- Sliding vane for the second stage of an oil-sealed vacuum pump. Two work opposite each other in one rotor; 6,000 are needed a year.
- Rotor: 49.94 mm across, with an 8 mm slot straight through its axis; 1,410 rpm.
- Stator: honed iron bore, 60 mm, its centre 5 mm from the rotor's axis. The tip must follow it all the way round.
- Flat plates close the stage, 20 mm apart.
- Between the two vanes, midway along the stage, sits a spring 4.5 mm across that pushes with about 10 N. It is 26.7 to 28 mm long in service, round a guide pin 3 mm across and 26 mm long.
- Pressure: normally 1 bar against vacuum, 1.4 bar with a clogged exhaust filter. It acts on the exposed side and on half the tip.
- Mineral oil at 70 °C, at worst 90 °C; oil film on all faces.

The tip slides at up to 5.2 m/s on honed iron, so the vane should be light and kind to the bore. Phenolic laminate is both, stands hot oil, and is milled from strip without tooling.

- **Height 22 mm:** the vane comes 10 mm out of the rotor and keeps 12 mm in the slot.
- **Thickness 7.9 mm:** 0.1 mm of play in the slot. At 1.4 bar the side load is 0.14 × 10 × 20 = 28 N, which bends it at the slot's mouth with only 0.7 MPa.
- **Tip radius 10 mm:** as the rotor turns, contact wanders 2.5 mm to either side. That stays on the curve, so no edge scrapes.
- **Length 19.92 mm:** laminate grows more than iron in hot oil, so 0.02 mm is taken off beyond the 0.06 mm of end play.
- **Spring hole:** 4.8 mm wide and 6 mm deep. Two such holes and the gap between the vanes give the spring its length.

Normal pressure on half the tip is 8 N, against 10 N from the spring. A clogged filter makes it 11 N, so vacuum may then suffer.

The part in CadQuery (millimetres):

```python
"""Second vane."""

import math

import cadquery as cq

SLOT_PLAY = 0.1
SECOND_L = 20
SECOND_STATIONS = (0,)
END_PLAY = 0.06
VANE_T = 8
VANE_H = 22
VANE_TIP_R = 10
VANE_GROWTH = 0.001
SPRING_HOLE = 4.8
SPRING_DEEP = 6


def vane_length(stage):
    """Laminate grows more than iron in hot oil."""
    return stage * (1 - VANE_GROWTH) - END_PLAY


length = SECOND_L
stations = SECOND_STATIONS

half_t = (VANE_T - SLOT_PLAY) / 2
shoulder = VANE_H - VANE_TIP_R + math.sqrt(VANE_TIP_R**2 - half_t**2)

blade = (
    cq.Workplane("YZ")
    .moveTo(-half_t, 0)
    .lineTo(half_t, 0)
    .lineTo(half_t, shoulder)
    .threePointArc((0, VANE_H), (-half_t, shoulder))
    .close()
    .extrude(vane_length(length) / 2, both=True)
)

spring_holes = (
    cq.Workplane("XY")
    .pushPoints([(x, 0) for x in stations])
    .circle(SPRING_HOLE / 2)
    .extrude(SPRING_DEEP)
)

result = blade.cut(spring_holes)
```
